At the bow end and the stern end of a catamaran's roof, an antenna stands on the ridge. One design should serve both ends.

Background: each end frame has two upright aluminium plates, 4 mm thick, with 50 mm of open space between them. Their level top edges are 495 mm long.

- Datum: middle of the ridge, on those top edges.
- Bow: a satellite antenna, 270 mm across and 1.6 kg, with two M6 threads at y = ±90 mm. Screws come from below.
- Stern: a radio antenna with an M12 stud on the centre and a nut underneath.
- A wave may press the large antenna down with 300 N.
- The part should also tie the two upright plates together.
- Fully exposed to sea and sun.
- 24 a year are needed.

Both antennas fasten midway between the uprights, over the open space, so one flat plate with three holes covers both ends. The 12.5 mm hole in the middle takes the radio antenna's stud, and two 6.6 mm holes at ±90 mm take the M6 screws. At each end the other holes stay unused.

The uprights measure 58 mm over their outer faces. A width of 70 mm leaves a ledge of 6 mm on each side for a fillet weld, and the welded plate ties the two uprights together. The length of 260 mm puts 40 mm of metal beyond each outer screw.

I choose 5 mm 5052-H32, laser cut. Half of the 300 N at one screw, over a 50 mm span, bends it with 1.9 N m. In a 40 mm wide strip, less the screw's hole, that is about 14 MPa, so it will hardly move. It is painted together with the frame after welding.

CAD program (CadQuery, mm):

```python
"""Ridge plate."""

import cadquery as cq

SIDES = (-1, 1)
YOKE_T = 5
RIDGE_PLATE, RIDGE_PLATE_BOLT = (70, 260, YOKE_T), 90


def flat_plate(size, cut_outs=(), corner=6):
    """A plate with round corners; cut_outs are (x, y, d)."""
    plate = (
        cq.Workplane("XY")
        .box(*size, centered=(True, True, False))
        .edges("|Z")
        .fillet(corner)
    )
    for x, y, d in cut_outs:
        plate = plate.cut(cq.Workplane("XY").center(x, y).circle(d / 2).extrude(size[2]))
    return plate


def make_ridge_plate():
    return flat_plate(RIDGE_PLATE, [(0, 0, 12.5)] + [(0, s * RIDGE_PLATE_BOLT, 6.6) for s in SIDES])


result = make_ridge_plate()
```
